This rail is the top of a glazed air-shower door, 40 mm thick. It joins two upright stiles 672 mm apart. Datum: the middle of the door's width and thickness, and its top edge; x runs toward the hinges.

- Closer, on the booth face: four M5 screws at x 162 and 298, 84 and 102 mm down. Its body covers 75 to 111 mm down and must not overhang the glass.
- When someone leans 300 N on the open door, the closer pulls with about 1.2 kN.
- Lock armature, let in from the top: 165 x 24 with 3 mm corner radii, 22 deep, centred at x -210 and 2 mm toward the booth. Two M3 screws, 186 apart.
- Glazing beads below: M3 rivet nuts with 5 mm bodies at x 0 and ±266, 9 mm outward of the middle.
- Rail height up to 140 mm.
- Visible, wiped with alcohol; 300 a year.

The closer settles the height. Its body reaches 111 mm down, so a 100 mm rail would let it hang over the glass. At 120 mm it sits wholly on the rail.

A rectangular tube of stainless 304, 120 x 40 mm with a 1.2 mm wall, matches the door's thickness and is closed on all sides. It is sawn to 672 mm and welded between the stiles. The closer's 1.2 kN is too much for threads in such a wall, so the rail has 5.5 mm clearance holes for screws into a backing plate inside.

The armature needs a pocket, which the hollow tube already provides. Only the top wall is milled through, 166 x 25 mm, leaving 0.5 mm all round. Its 3.5 mm corner radii suit a small cutter. Two 3.4 mm holes pass the armature's screws into tapped plates, 3 mm thick, inside the rail.

Three 5 mm holes underneath take the rivet nuts. All holes are drilled in a jig.

The part in OpenSCAD (millimetres):

```openscad
// Entry top rail. The origin is the rail's middle, 60 mm below the door's top edge; z points up and the booth lies at +y.

$fn = 96;

DEPTH = 1000;
HEIGHT = 2100;
PASSAGE = 800;
ROOF_H = 70;
CEILING = HEIGHT - ROOF_H;
CLEAR_M3 = 3.4;  // clearance holes
CLEAR_M5 = 5.5;
RIVET_NUT_HOLE = 5;
DOOR_GAP = 4;
DOOR_T = 40;
TUBE_WALL = 1.2;
TUBE_R = 2;
DOOR_Z1 = CEILING - DOOR_GAP;
DOOR_Y = (DEPTH - DOOR_T) / 2;
STILE_W = 60;
TOP_RAIL_H = 120;
STILE_X = PASSAGE / 2 - DOOR_GAP - STILE_W / 2;
WINDOW_W = 2 * STILE_X - STILE_W;
TOP_RAIL_Z = DOOR_Z1 - TOP_RAIL_H / 2;
BEAD_SCREW_Y = 9;
BEAD_SCREW_END = 70;
CLOSER_X = 222;
CLOSER_Z = 1933;
CLOSER_SCREWS = [for (x = [-60, 76], z = [-9, 9]) [x, z]];
// concealed shear lock
LOCK_X = -210;
LOCK_Y = 478;
LOCK_L = 165;
LOCK_W = 24;
LOCK_EARS = 186;
// of the armature
MORTISE_AT = [LOCK_X, DOOR_Y - LOCK_Y];
MORTISE_L = LOCK_L + 1;
MORTISE_W = LOCK_W + 1;
MORTISE_R = 3.5;
Y = [-90, 0, 0];  // turns that point a hole along the axis
Z = [0, 0, 0];
eps = 0.01;

// Holes to cut, reach to each side of the points.
module holes(d, points, way = Z, reach = 5) {
    for (p = points)
        translate(p) rotate(way) cylinder(d = d, h = 2 * reach, center = true);
}

module rounded_rectangle(w, h, r) {
    offset(r = r) square([w - 2 * r, h - 2 * r], center = true);
}

module box_section(w, h, wall = TUBE_WALL, r = TUBE_R) {
    difference() {
        rounded_rectangle(w, h, r);
        rounded_rectangle(w - 2 * wall, h - 2 * wall, r - wall);
    }
}

function bead_screws(length) = [for (k = [-1, 0, 1]) k * (length / 2 - BEAD_SCREW_END)];

function rail_screws(z) = [for (x = bead_screws(WINDOW_W)) [x, -BEAD_SCREW_Y, z]];

CLOSER_HOLES = [for (s = CLOSER_SCREWS) [CLOSER_X + s[0], DOOR_T / 2, CLOSER_Z + s[1] - TOP_RAIL_Z]];
ARMATURE_SCREWS = [for (s = [-1, 1]) [MORTISE_AT[0] + s * LOCK_EARS / 2, MORTISE_AT[1], TOP_RAIL_H / 2]];

module door_rail(high, window_sides) {
    difference() {
        rotate([90, 0, 90])
            linear_extrude(WINDOW_W, center = true)
                box_section(DOOR_T, high);
        for (s = window_sides)
            holes(RIVET_NUT_HOLE, rail_screws(s * high / 2));
    }
}

difference() {
    door_rail(TOP_RAIL_H, [-1]);
    holes(CLEAR_M5, CLOSER_HOLES, Y);
    translate([MORTISE_AT[0], MORTISE_AT[1], TOP_RAIL_H / 2 - TUBE_WALL - eps])
        linear_extrude(TUBE_WALL + 2 * eps)
            rounded_rectangle(MORTISE_L, MORTISE_W, MORTISE_R);
    holes(CLEAR_M3, ARMATURE_SCREWS);
}
```
